- Closes the cell bay under a toy's round remote. It may open only with a tool, and its screw must stay with it.
- Datum: centre of the remote's underside; x right, y forward, z up into the remote, in mm.
- Opening: 55.4 × 26.4 with rounded corners, centred at y -2.2; its ledge is at z 1.65.
- The underside is flat to a radius of 27, then curves up with a radius of 9.5.
- Front edge: two windows 6 wide at x ±14, just beyond y 10.8, above a floor 1.8 thick. Behind each, from y 8.6, the ledge is notched 6 wide up to z 4.2.
- Rear: a channel 8.1 wide runs from the opening to a screw boss at (0, -19), whose face is at z 3.4. Up to z 1.65, the corners where it meets the opening are rounded to a radius of 2.8.
- Screw: 2.0 mm thread, a waist of 1.44 mm for 3 mm under a 3.8 mm head 1.7 high.
- Two AAA cells lie along x; their lowest lines are at z 3.95, y -7.7 and 3.3.
- 150,000 a year.

Two tabs and one screw close it: the tabs hook into the windows first, then the rear swings up. Each tab is 5 mm wide and reaches 1.6 mm past the front edge, just above the shell's floor.

The plate is 1.6 mm thick and 55 × 26 mm, so it has about 0.2 mm of gap all round. Its corners lie outside the flat part of the remote, so there its outside follows the curve.

At the rear a lug 3.4 mm high reaches the boss. The screw's head sinks into a 4.4 mm pocket, 1.9 mm deep. Below it the hole is only 1.72 mm: the 2 mm thread has to be wound through once, and then the waist turns freely and the screw can't drop out.

Two ribs inside end 0.15 mm under the cells and keep them from falling out of line. I mould it in ABS like any small lid, with the gate on a flat at the lug's tip, clear of the channel. Under each tab the plate's edge goes back to y 10.7, flush with the tab's root, over the tab's 5 mm. A plain edge at y 10.8 would stand 0.1 mm in front of the root, with a slot above it, and would catch in a mould that opens straight. The gap to the shell is 0.3 mm there, which does no harm.

The model, in CadQuery:

```python
"""Remote door."""

from math import radians, sqrt, tan
import cadquery as cq

DRAFT = 1.0
GATE_FLAT = 0.5
SMALL_SCREW = 2.0
KEEPER = 0.86
AAA = (10.3, 44.3)

REMOTE_R, REMOTE_SEAM, REMOTE_FOOT = 36.9, 11, 9.5
AAA_Y, AAA_Z, AAA_PITCH = -2.2, 9.1, 11
REMOTE_DOOR, REMOTE_DOOR_SCREW, REMOTE_LUG_R, REMOTE_TAB_X = (55, 26), -19, 3.8, 14

REMOTE_WALL = 1.8
DOOR_T = 1.6

# the lower part of the remote's body, which shapes the door's outside
puck = (
    cq.Workplane("XZ")
    .polyline([(0, 0), (REMOTE_R - REMOTE_SEAM * tan(radians(5)), 0), (REMOTE_R, REMOTE_SEAM), (0, REMOTE_SEAM)])
    .close()
    .revolve(360, (0, 0, 0), (0, 1, 0))
    .faces("<Z")
    .edges()
    .fillet(REMOTE_FOOT)
)

outline = (
    cq.Workplane("XY", origin=(0, AAA_Y, 0))
    .placeSketch(cq.Sketch().rect(*REMOTE_DOOR).vertices().fillet(2))
    .extrude(DOOR_T, taper=DRAFT)
)

lug_end = AAA_Y - (AAA_PITCH + 0.2) - 2.2
lug = (
    cq.Workplane("XY", origin=(0, (REMOTE_DOOR_SCREW + lug_end) / 2, 0))
    .slot2D(lug_end - REMOTE_DOOR_SCREW + 2 * REMOTE_LUG_R, 2 * REMOTE_LUG_R, 90)
    .extrude(3.4, taper=DRAFT)
)

# The fillets between the door's edge and both sides of its lug.
radius = 3
low_edge = AAA_Y - REMOTE_DOOR[1] / 2
cx, cy = REMOTE_LUG_R + radius - 0.05, low_edge - radius + 0.05
blend = (
    cq.Workplane("XY")
    .moveTo(cx, cy + radius)
    .threePointArc((cx - radius / sqrt(2), cy + radius / sqrt(2)), (cx - radius, cy))
    .lineTo(cx - radius - 1, cy)
    .lineTo(REMOTE_LUG_R - 1, low_edge + 1)
    .lineTo(cx, cy + radius + 1)
    .close()
    .extrude(DOOR_T)
)

door = outline.union(lug).union(blend).union(blend.mirror("YZ")).intersect(puck)

# flat for the gate at the lug's end
gate_y = REMOTE_DOOR_SCREW - REMOTE_LUG_R + GATE_FLAT
door = door.cut(
    cq.Workplane("XY", origin=(0, (gate_y - REMOTE_R) / 2, -0.1))
    .rect(10, gate_y + REMOTE_R)
    .extrude(4.1, taper=-DRAFT)
)

edge = AAA_Y + REMOTE_DOOR[1] / 2
tabs = [(-REMOTE_TAB_X, 0), (REMOTE_TAB_X, 0)]
low = (True, False, False)

# lets the mould reach the tab's underside from below
door = door.cut(cq.Workplane("XY", origin=(0, edge - 0.1, -0.1)).pushPoints(tabs).box(5, 1.1, 2.1, centered=low))
door = door.union(cq.Workplane("XY", origin=(0, edge - 1.6, 1)).pushPoints(tabs).box(5, 1.5, 2, centered=low))
door = door.union(
    cq.Workplane("XY", origin=(0, edge - 1, REMOTE_WALL + 0.05))
    .pushPoints(tabs)
    .box(5, 2.6, 3 - REMOTE_WALL - 0.05, centered=low)
)

# ribs under the cells
door = door.union(
    cq.Workplane("XY", origin=(0, AAA_Y, 1))
    .pushPoints([(-7, 0), (7, 0)])
    .rect(1.1, 18)
    .extrude(AAA_Z - AAA[0] / 2 - 0.15 - 1, taper=0.6)
)

# screw hole and the recess for its head
screw = cq.Workplane("XY", origin=(0, REMOTE_DOOR_SCREW, 0))
door = door.cut(screw.circle(4.4 / 2).extrude(1.9))
door = door.cut(
    cq.Workplane("XY", origin=(0, REMOTE_DOOR_SCREW, 0)).circle(KEEPER * SMALL_SCREW / 2).extrude(4)
)

result = door
```
